Two long rods run through a light aircraft's fuselage and carry the pivots of its wing ribs. Each rod must be supported just ahead of every pair of ribs. Sizes in mm from the spine's axis, x across and z up.

- Rods: 2.97 diameter, at x ±30, z −8. A 7 mm flange on each rod bears on the support's rear face.
- Side plates: inner faces at x ±46, with slots 1.15 wide and 11.15 tall centred at z −11.5.
- To be cleared: the spine (10 square), servos from x 8.5 to 20.6 on both sides and z −6 to 17.2, and leads that hang to about z −11.
- The belly's cover is at z −25.7 at the shallowest place.
- The supports go in from below, with spine and servos already there. The side plates are put on afterwards, from the sides.
- Load: 3 N up or down at each rod.
- One shape for all three places; 12 a year.

Because spine and servos are in place first, the support has to be open at the top. That makes it a shallow U, routed from 1 mm phenolic laminate to suit the slots.

The opening is 44 mm wide, which leaves 1.4 mm beside each servo. Its floor is at z −13, about 2 mm under the leads. Below it runs a rail 8 mm deep, down to z −21, still 4.7 mm above the belly's cover.

The rail is the weakest section. With 3 N at a rod, 16 mm from the side plate, it sees 3 × 16 / (1 × 8² / 6) = 4.5 MPa, which is little for this laminate.

The ends rise to z −2, so that the rods' 3.1 mm holes have at least 4.4 mm of plate round them and the 7 mm flange bears fully. One 10 mm tab at each end enters its slot.

The part in build123d (millimetres):

```python
"""Rib frame. Carries both rib rods just ahead of a pair of ribs, and passes under spine, leads and servos.

Drawn flat: Y here is the brief's z, and Z runs forward from the frame's rear face.
"""

from build123d import *

SIDES = {1: "left", -1: "right"}
PLATE = 1
RELIEF = 1.6  # drilled in the inside corners of routed plates
TAB = 6
PIN = 3
ROD_HOLE = PIN + 0.1
HALF_WIDTH = 47
INNER = HALF_WIDTH - PLATE
RIB_X = 30
RIB_Z = -8
RIB_FRAME_Z, RIB_FRAME_GAP, RIB_FRAME_RAIL, RIB_FRAME_TAB = (-21, -2), 22, 8, 10
CUT = Mode.SUBTRACT


def box_sketch(x0, x1, y0, y1, radius=0):
    with BuildSketch() as s:
        with Locations(((x0 + x1) / 2, (y0 + y1) / 2)):
            Rectangle(abs(x1 - x0), abs(y1 - y0))
        if radius:
            fillet(s.vertices(), radius)
    return s.sketch


def tabbed(half, low, high, tabs, tab=TAB):
    """A cross plate with tabs on both edges for the side plates' mortises."""
    with BuildSketch() as s:
        add(box_sketch(-half, half, low, high))
        with Locations(*[(0, z) for z in tabs]):
            Rectangle(2 * (half + PLATE), tab)
            with GridLocations(2 * half, tab, 2, 2):
                Circle(RELIEF / 2, mode=CUT)
    return s.sketch


low, high = RIB_FRAME_Z
with BuildPart() as p:
    with BuildSketch():
        add(tabbed(INNER, low, high, ((low + high) / 2,), RIB_FRAME_TAB))
        add(box_sketch(-RIB_FRAME_GAP, RIB_FRAME_GAP, low + RIB_FRAME_RAIL, -low, 4), mode=CUT)
        with Locations(*[(side * RIB_X, RIB_Z) for side in SIDES]):
            Circle(ROD_HOLE / 2, mode=CUT)
    extrude(amount=PLATE)

result = p.part
```
